This piece joins a hand-turned rotary feedthrough to a CF16 port on an ultra-high-vacuum chamber. Positions count from the sealing face.

- Port side, to the CF16 standard: 33.8 mm outside; six M4 or 8-32 fasteners on a 27 mm circle; knife edge tip on 18.3 mm, 0.65 mm deep, with a 20 degree flank; recess 21.4 mm across, floor at 1.2 mm.
- Gasket: copper, 21.25 x 16.2 x 2 mm.
- Air side: the housing's round nose, 15.97 mm across, enters and ends level with the recess floor. The housing's 19.05 mm neck lands on the back face at 7.5 mm.
- The joint to the housing is permanent and leaks less than 1e-9 mbar l/s, at 1e-11 mbar inside.
- The unit is baked at 100 °C.
- 500 a year.

The standard and the housing fix most sizes, so my choices are material, joint and sequence. I turn it from 304 bar, which welds cleanly and has a low gas load.

The bore is 16 mm, a 0.03 mm slip fit on the nose. That leaves a floor nearly 1 mm wide between the bore and the knife's foot at 17.9 mm, where the seam can run on the vacuum side with no crevice open to the chamber. Welding heat may pull the ring out of true, so the knife edge is cut last, after the weld. Its tip lies 0.65 mm below the face, so a flange laid on a bench doesn't rest on it.

The six holes are drilled to 4.4 mm, which clears M4 and 8-32 and leaves 0.6 mm of metal to the recess. Both outer edges have a 0.4 mm chamfer, and the bore's back edge is broken to guide the nose in.

The model, in CadQuery:

```python
"""Flange."""

from math import radians, tan
import cadquery as cq

FRONT = 270
BREAK = 0.2  # broken edges
FLANGE_D, FLANGE_T, FLANGE_CHAMFER, FLANGE_BORE = 33.8, 7.5, 0.4, 16
BOLTS, BOLT_CIRCLE, BOLT_HOLE = 6, 27, 4.4
RECESS_D, RECESS_DEPTH = 21.4, 1.2
KNIFE_D, KNIFE_DEPTH, KNIFE_ANGLE, KNIFE_FOOT_D = 18.3, 0.65, 20, 17.9
KNIFE_ROOT = KNIFE_DEPTH + (RECESS_D - KNIFE_D) / 2 * tan(radians(KNIFE_ANGLE))
KNIFE = [(RECESS_D / 2, KNIFE_ROOT), (KNIFE_D / 2, KNIFE_DEPTH), (KNIFE_FOOT_D / 2, RECESS_DEPTH)]

# gasket recess and knife edge
recess = (
    cq.Workplane("XZ")
    .polyline([(0, 0), (RECESS_D / 2, 0), *KNIFE, (0, RECESS_DEPTH)])
    .close()
    .revolve(360, (0, 0), (0, 1))
)

flange = (
    cq.Workplane("XY")
    .circle(FLANGE_D / 2)
    .extrude(FLANGE_T)
    .edges("%CIRCLE")
    .chamfer(FLANGE_CHAMFER)
    .cut(recess)
)
flange = flange.faces(">Z").workplane(origin=(0, 0, 0)).hole(FLANGE_BORE)
flange = flange.faces(">Z").edges(cq.selectors.RadiusNthSelector(0)).chamfer(BREAK)
flange = (
    flange.faces(">Z")
    .workplane(origin=(0, 0, 0))
    .polarArray(BOLT_CIRCLE / 2, FRONT, 360, BOLTS)
    .hole(BOLT_HOLE)
)

result = flange
```
